If a robot carriage overruns its travel, a safety switch on it must be forced open by a fixed part on the track. Design that part.

- The switch has a roller 12 mm across and 4 mm wide on an upright plunger. At rest the roller's underside is 24 mm above the track's cross members. The plunger's stroke is 8 mm, and the contacts open at 3 mm.
- They must open within 10 mm past the end of travel and stay open to 80 mm past it.
- At the end of travel the roller must still be free.
- A steel bar 30 mm high stands on the cross members beside the roller's path and can carry the part. The roller's middle runs 11 mm from the bar's side. The bar ends 85 mm past the end of travel.
- The carriage may arrive at 1.6 m/s.
- Two to a track, 300 a year.

The shape is a ramp and a flat, which a laser cuts in one outline from 20 mm S235. It is tumbled and then welded to the side of the bar.

The flat top lies 30 mm above the cross members. It lifts the roller by 6 mm: 3 mm more than the contacts need, and 2 mm short of the plunger's end. The ramp begins at 22 mm, just under the resting roller, and rises 8 mm over 14 mm. The roller touches it about 2 mm past the end of travel and has risen 3 mm at about 7 mm past, inside the 10 mm allowed.

The part is 85 mm long, so the contacts stay open to the bar's end. Its thickness leaves 7 mm or more on each side of the roller. The corners are rounded by 2 mm.

The part in CadQuery (millimetres):

```python
"""Final dog. X runs from the bar's end (0) back to the end of travel (85), Y is the height above the cross members, and Z runs across the roller's path."""

import cadquery as cq

CAM = (800, 15, 30)
OVERRUN = 85
DOG, DOG_T = [(0, 13), (OVERRUN, 13), (OVERRUN, CAM[2] - 8), (OVERRUN - 14, CAM[2]), (0, CAM[2])], 20  # beside the outer end of the steel bar, whose length, width and height are CAM

result = (
    cq.Workplane("XY")
    .polyline(DOG)
    .close()
    .extrude(DOG_T / 2, both=True)
    .edges("|Z")
    .fillet(2)
)
```
